An overload clutch protects the worm gear that swings a robot's climbing tracks. A bronze wheel is squeezed between two aluminium plates, with one lining on each side of the wheel. Design the lining.

- The clutch must slip at 120 Nm, shared by the two linings. A spring presses the stack with 8 kN, and a nut trims that force.
- Each lining lies in a round recess of the wheel, 66.4 mm across, around a hub of 29.95 mm.
- The wheel's web and the plate that faces it are 1 mm apart.
- It runs dry; a seal keeps the gear's grease out.
- It slips only in a fall or a jam.
- 80 are needed a year.

With two linings at a mean radius of 24 mm, 120 Nm asks for a friction of 120 / (2 × 8,000 × 0.024) = 0.31. That suits a dry lining, and the nut takes up the scatter between batches.

The disc fills its recess: 66 mm outside, 30.3 mm inside and 1 mm thick. Its 2,700 mm² bring the pressure down to 8,000 / 2,700 = 3.0 MPa. Phenolic laminate carries that and comes as 1 mm sheet of even thickness, so the faces need no machining.

The outline is two circles, which the laser cuts without a tool. I leave out holes, tabs and glue. The disc is trapped in its recess and may slip on either face.

The part in FreeCAD (millimetres):

```python
"""Friction disc."""

import FreeCAD as App
import Part
from FreeCAD import Vector

CLUTCH_D = 66
FRICTION_T = 1
CLUTCH_THREAD = 30


def make_friction_disc():
    """Lies dry in a recess of the wheel; an O-ring shuts out the grease of the teeth."""
    lining = Part.makeCylinder(CLUTCH_D / 2, FRICTION_T)
    bore = Part.makeCylinder((CLUTCH_THREAD + 0.3) / 2, FRICTION_T + 2, Vector(0, 0, -1))
    return lining.cut(bore)


result = make_friction_disc()
Part.show(result)
```
